Seal the lid of a motor's terminal box against coolant splash, IP64.

The box's rim measures 65 x 79 mm with 3 mm corner radii, around an opening of 57 x 73. Four M4 screws on a 56 x 70 rectangle hold the lid; their blind threads are in 9 mm round posts, level with the rim. At each corner the lid has a metal stop, which covers the area outside a 45° line through the screw's centre. The stops rest on the rim and hold the rest of the lid 1 mm above it.

The lid comes off whenever a cable is connected, and the seal must stay in place meanwhile. Oil mist, up to about 100 °C. 5,000 a year.

With the lid stopped 1 mm above the rim, a 1.5 mm sheet is squeezed by a third, however hard the screws are turned. Closed-cell nitrile foam takes that with little force, so the lid doesn't bow between its four screws, and it stands oil. One side is adhesive and keeps the gasket in place when the lid is off.

It is cut in one stroke on a steel-rule die. Along the sides it covers the full rim, 3 to 4 mm wide. At the corners it must stay clear of the metal stops, so it ends 0.3 mm inside the 45° line. The screw holes thus become open notches. That is harmless: the threads are blind, and the seal runs round the inner side of each screw.

There the rim alone would be too narrow, so the gasket bulges inward and keeps 3.2 mm beside each 4.5 mm notch, of which about 2.2 mm rest on the post. The seal is narrowest just beyond, where the rim of a short side meets the post: between the gasket's 45° edge and the opening only about 1.6 mm lie on metal. Closed cells still keep splash out there, but the gasket must be stuck on flush with the rim's outer edge, as any shift inward takes from that width.

CAD program (FreeCAD, mm):

```python
"""Lid gasket."""

from math import sqrt
import FreeCAD as App
import Part
from FreeCAD import Vector

GASKET = 1.5
GASKET_LAND = 3.2
CLEARANCE = {3: 3.4, 4: 4.5, 5: 5.5}
BOX_RIM = (65, 79)
BOX_MOUTH = (57, 73)
LID_SCREWS = (56, 70)


def corners(wide, high=None):
    return [(i * wide / 2, j * (high or wide) / 2) for i, j in ((1, 1), (-1, 1), (-1, -1), (1, -1))]


LID_HOLES = corners(*LID_SCREWS)


def plate(wide, high):
    return Part.makeBox(wide, high, GASKET, Vector(-wide / 2, -high / 2, 0))


def discs(radius):
    return [Part.makeCylinder(radius, GASKET, Vector(x, y, 0)) for x, y in LID_HOLES]


def lid_diamond(inset=0.0):
    """The square through the lid's screws: the gasket lies inside it, and the stops outside."""
    side = sum(LID_HOLES[0]) * sqrt(2) - 2 * inset
    return plate(side, side).rotated(Vector(0, 0, 0), Vector(0, 0, 1), 45)


# The mouth stays open except for the lands around the screws
opening = plate(*BOX_MOUTH).cut(discs(CLEARANCE[4] / 2 + GASKET_LAND))

# The diamond takes off the rim's corners
gasket = plate(*BOX_RIM).common(lid_diamond(0.3))
gasket = gasket.cut(opening).cut(discs(CLEARANCE[4] / 2))

result = gasket.removeSplitter()
Part.show(result)
```
